- Steer parts in a sloping chute: straight on, or out through an opening in the rear wall.
- Datum: the pivot axis, square to the chute floor and 1.5 mm from the rear wall's inner face.
- The front wall's inner face is 71.5 mm from the pivot.
- The opening runs from 143 mm uphill of the pivot to 11 mm downhill.
- The flap swings 30 degrees, from along the rear wall to across the chute.
- It hangs on a stainless hub, 16 mm across, whose lower end is 31 mm above the floor. A lid lies 53 mm above the floor.
- Parts: 27 g, 15 mm high, all outer edges chamfered 2 mm, arriving at up to about 2.5 m/s.
- Ten a year.

One length must suit both positions. At 142 mm uphill of the pivot, the flap nearly fills the opening when it lies along the wall. Swung by 30 degrees, its tip stops about 1 mm from the front wall.

Parts are 15 mm high and the hub begins at 31 mm. The lower 30 mm of the flap therefore runs on beneath the hub, 8 mm past the pivot, and parts slide along one flat face without meeting the hub. Above that the plate stops at the hub's side. The flap is 45 mm high and stays below the lid.

The uphill edge faces oncoming parts. It is ground at 15 degrees over 6 mm, down to 0.4 mm, so they do not catch on it. It stands at most 1.4 mm off either wall, within reach of the parts' 2 mm chamfers, which lead them past.

Stainless steel 304, 2 mm thick, is laser-cut, welds to the hub and needs no paint that parts would wear off.

The part in build123d (millimetres):

```python
"""Flap. The pivot axis runs along y at x = 0, z = 1; -x points uphill, and y = 0 is the lower edge, 1 mm above the chute floor.

With the flap along the rear wall, the face z = 0 looks at that wall.
"""

from math import cos, radians, sin
from build123d import *

FLAP_L = 142
FLAP_H = 45
FLAP_T = 2
FLAP_TAIL, FLAP_EDGE, FLAP_BEVEL, HUB_RISE = 8, 0.4, 15, 30  # the flap runs on under its hub, so that the parts slide along one flat face
FLAP_HUB_D = 16


def outline(points, plane=Plane.XY):
    """A sketch of a polygon; a third number rounds that corner."""
    with BuildSketch(plane) as sketch:
        Polygon(*[point[:2] for point in points], align=None)
        for x, y, radius in (point for point in points if len(point) == 3):
            fillet(sketch.vertices().sort_by_distance((x, y, 0))[0], radius)
    return sketch.sketch


def plate(points, thickness, plane=Plane.XY, mode=Mode.ADD):
    extrude(outline(points, plane), amount=thickness, dir=plane.z_dir, mode=mode)


with BuildPart() as part:
    plate([(-FLAP_L, 0), (FLAP_TAIL, 0, 2), (FLAP_TAIL, HUB_RISE), (-FLAP_HUB_D / 2, HUB_RISE), (-FLAP_HUB_D / 2, FLAP_H), (-FLAP_L, FLAP_H, 3)], FLAP_T)
    split(bisect_by=Plane((-FLAP_L, 0, FLAP_EDGE), z_dir=(-sin(radians(FLAP_BEVEL)), 0, cos(radians(FLAP_BEVEL)))), keep=Keep.BOTTOM)

result = part.part
```
